- Grips a bundle of leads at each end of a robot's cable conduit, so that no plug takes the pull.
- Bundle: two 6 mm air tubes, four 5 mm leads, five of 4 mm (one an air tube) and one of 3 mm.
- Upper place: a fitting with a Ø27 bore. Behind its end face a nut leaves a chamber Ø30.5 × 5, with a Ø26.5 hole beyond.
- Lower place: a two-part pipe clamp, bore 26.9, 30 mm long.
- The two ends face each other, and each lead should keep its place in the bundle.
- Pull on the bundle: about 20 N, with constant flexing beside the grip.
- Leads can be threaded through before their contacts are fitted.
- 2,400 a year, indoors.

Moulded NBR gives every lead its own closed hole, 0.2 mm under its size. A slit would be quicker to load but would open under the pull.

The plug is Ø28 × 12 and both seats close it by about 1 mm. With the leads in, that squeezes the rubber's section by 14%, which is what grips. A rim Ø30 × 5.5 stops it against the end face. In the upper place the nut presses the rim by 0.5 mm.

Nine leads lie on a 9.5 mm radius and three on 3.4 mm. The 6 mm tubes lie between 4 mm leads, so at least 1.7 mm of rubber stays between any two holes.

The pattern is symmetric about one line. The same piece therefore serves both ends, facing opposite ways, without any lead crossing over. One cavity with pins for the holes makes both.

The model, in OpenSCAD:

```openscad
// Harness grommet. Each lead has a closed hole, and is threaded through before its contacts are crimped. z = 0 lies on the fitting's tail or the clamp, which takes the pull.

$fn = 96;
eps = 0.01;

AIR_TUBES = [6, 4, 6];
POWER_D = 5;
ENCODER_D = 4;
USER_D = 5;
SUPPLY_D = 4;
EARTH_D = 3;
OUTER_LEADS = [
    ENCODER_D,     // J3 encoder
    AIR_TUBES[0],  // air 1
    ENCODER_D,     // J4 encoder
    POWER_D,       // J3 power
    POWER_D,       // J2 power
    POWER_D,       // J4 power
    USER_D,        // user line
    ENCODER_D,     // J2 encoder
    AIR_TUBES[2]   // air 3
];
INNER_LEADS = [
    EARTH_D,       // earth
    AIR_TUBES[1],  // air 2
    SUPPLY_D       // 24 V
];
LEADS = concat(OUTER_LEADS, INNER_LEADS);
LANES = concat(ring(len(OUTER_LEADS), 9.5, 180), ring(len(INNER_LEADS), 3.4, 180));
GROMMET_D = 28;
GROMMET = 12;
GROMMET_RIM_D = 30;
GROMMET_RIM = 5.5;
GROMMET_GRIP = 0.2;

// Places evenly spaced on a circle.
function ring(count, radius, start = 0) =
    [for (k = [0 : count - 1]) polar(radius, start + 360 * k / count)];

function polar(radius, angle) = [radius * cos(angle), radius * sin(angle)];

// Cylinders between two levels.
module posts(places, d, z0, z1) {
    for (place = places)
        translate([place[0], place[1], min(z0, z1)])
            cylinder(d = d, h = abs(z1 - z0));
}

plug = GROMMET_D / 2;
rim = GROMMET_RIM_D / 2;

difference() {
    rotate_extrude()
        polygon([
            [0, -GROMMET_RIM], [rim, -GROMMET_RIM], [rim, 0], [plug, 0],
            [plug, GROMMET - 2], [plug - 0.6, GROMMET], [0, GROMMET]
        ]);
    for (i = [0 : len(LEADS) - 1])
        posts([LANES[i]], LEADS[i] - GROMMET_GRIP, -GROMMET_RIM - eps, GROMMET + eps);
}
```
